- Clamps an arcade push button in its panel, tightened by hand from behind, and must not work loose under repeated blows.
- Datum: the panel's front face.
- Barrel: M28×2, 60° thread, crests 27.7 mm and roots 25.7 mm across. The thread starts 2 mm behind the datum and the barrel ends at 34.5 mm.
- Panel: 2 to 19 mm thick, with a 28 mm hole.
- Behind the barrel are fixed arms that reach a radius of 13.1 mm. The nut has to slide straight over them.
- The next button in the row is 40 mm away, centre to centre, with the same nut.
- Dry indoor use.
- 1,000,000 a year. Price matters more than clamping force, so the mould should be simple and quick.

A quick, simple mould rules out an unscrewing core. The nut is PA6, and is stripped warm off a fixed threaded core. That limits the ridge to 0.75 mm: 0.75 / 13.25 = 5.7% of stretch, a little over the usual 5%, so first shots must confirm it.

The ridge still overlaps the barrel's crests by 0.53 to 0.60 mm on the radius. The thread runs right through the 8.5 mm height, nearly four turns, which suits hand tightening. Its smallest radius is 13.25 mm, so it passes the arms.

A 35.7 mm flange leaves 4.3 mm to the next nut. The grip is a hexagon, 32 mm over its flats, with its corners rounded off at 34 mm to stay inside the flange.

Against loosening, the face carries 38 slanting teeth and a ring of 28 pips, all 0.35 mm high and all outside the 28 mm hole.

The part in CadQuery (millimetres):

```python
"""Nut. z = 0 is its toothed face, which lies against the back of the panel; +Z points to the panel's front."""

from math import cos, radians, sin, tan
import cadquery as cq

DRAFT = 0.5
SLOPE = tan(radians(DRAFT))
THREAD_D, PITCH, THREAD_DEPTH = 27.7, 2, 1  # M28 x 2, its crests cut down to enter a 28 mm panel hole
CREST = 0.3
ROOT_R, ROOT_FLAT = THREAD_D / 2 - THREAD_DEPTH, PITCH - CREST - 2 * THREAD_DEPTH * tan(radians(30))
FLANGE_D, FLANGE_T, NUT_H, NUT_FLATS, NUT_CORNERS = 35.7, 1.3, 8.5, 32, 34
NUT_PLAY, FLANK_PLAY = 0.15, 0.25  # radial
RIDGE_H, RIDGE_END, RIDGE_TURNS = 0.75, -0.5, 5  # threaded right through, and shallow enough to strip off its core
NUT_BORE_R = THREAD_D / 2 + NUT_PLAY
RIDGE_R = NUT_BORE_R - RIDGE_H
TEETH, TOOTH_AT, TOOTH_L, TOOTH_W, TOOTH_H, TOOTH_SKEW = 38, 15.9, 1.7, 0.6, 0.35, 35
PIPS, PIP_AT, PIP_D = 28, 14.6, 0.9


def thread_turn(inner_r, outer_r, tip):
    """One turn of a right-handed 60 degree ridge about z, its tip at inner_r."""
    base = tip + 2 * (outer_r - inner_r) * tan(radians(30))
    return (
        cq.Workplane("XZ")
        .polyline([(inner_r, -tip / 2), (outer_r, -base / 2), (outer_r, base / 2), (inner_r, tip / 2)])
        .close()
        .sweep(cq.Wire.makeHelix(PITCH, PITCH, inner_r), isFrenet=True)
    )


def hexagon(inset):
    """A hexagon with its corners cut off round, drawn in by inset."""
    corner_r = (NUT_FLATS / 2 - inset) / cos(radians(30))
    corners = [(corner_r * cos(radians(a)), corner_r * sin(radians(a))) for a in range(30, 391, 60)]
    return cq.Sketch().polygon(corners).circle(NUT_CORNERS / 2 - inset, mode="i")


flange = cq.Workplane("XY").circle(FLANGE_D / 2).extrude(-FLANGE_T).faces("<Z").edges().fillet(0.4)

# a hexagon with its corners cut off round
grip_h = NUT_H - FLANGE_T
grip = (
    cq.Workplane("XY", origin=(0, 0, -FLANGE_T))
    .placeSketch(hexagon(0), hexagon(SLOPE * grip_h).moved(cq.Location(cq.Vector(0, 0, -grip_h))))
    .loft()
    .faces("<Z")
    .edges()
    .fillet(0.25)
)
bore = cq.Workplane("XY", origin=(0, 0, -NUT_H)).circle(NUT_BORE_R).extrude(NUT_H, taper=-DRAFT)
nut = flange.union(grip).cut(bore)

# the thread, its crest drafted and countersunk at both ends
stock = (
    cq.Workplane("XZ")
    .polyline([
        (RIDGE_R, RIDGE_H + 0.1 - NUT_H),
        (NUT_BORE_R + 0.1, -NUT_H),
        (PIP_AT, -NUT_H),
        (PIP_AT, 0),
        (NUT_BORE_R + 0.1, 0),
        (RIDGE_R + SLOPE * NUT_H, -RIDGE_H),
    ])
    .close()
    .revolve(360, (0, 0, 0), (0, 1, 0))
)
ridge = thread_turn(ROOT_R + FLANK_PLAY, NUT_BORE_R + 0.2, ROOT_FLAT)
for turn in range(1, RIDGE_TURNS + 1):
    nut = nut.union(ridge.translate((0, 0, RIDGE_END - turn * PITCH)).intersect(stock))

# slanting teeth and a ring of pips bite into the panel
tooth = (
    cq.Workplane("XY")
    .rect(TOOTH_L, TOOTH_W)
    .extrude(TOOTH_H, taper=30)
    .rotate((0, 0, 0), (0, 0, 1), TOOTH_SKEW)
    .val()
)
pip = cq.Solid.makeCone(PIP_D / 2, PIP_D / 5, TOOTH_H)
teeth = cq.Workplane("XY").polarArray(TOOTH_AT, 0, 360, TEETH).eachpoint(lambda loc: tooth.moved(loc))
pips = cq.Workplane("XY").polarArray(PIP_AT, 0, 360, PIPS).eachpoint(lambda loc: pip.moved(loc))

result = nut.union(teeth).union(pips)
```
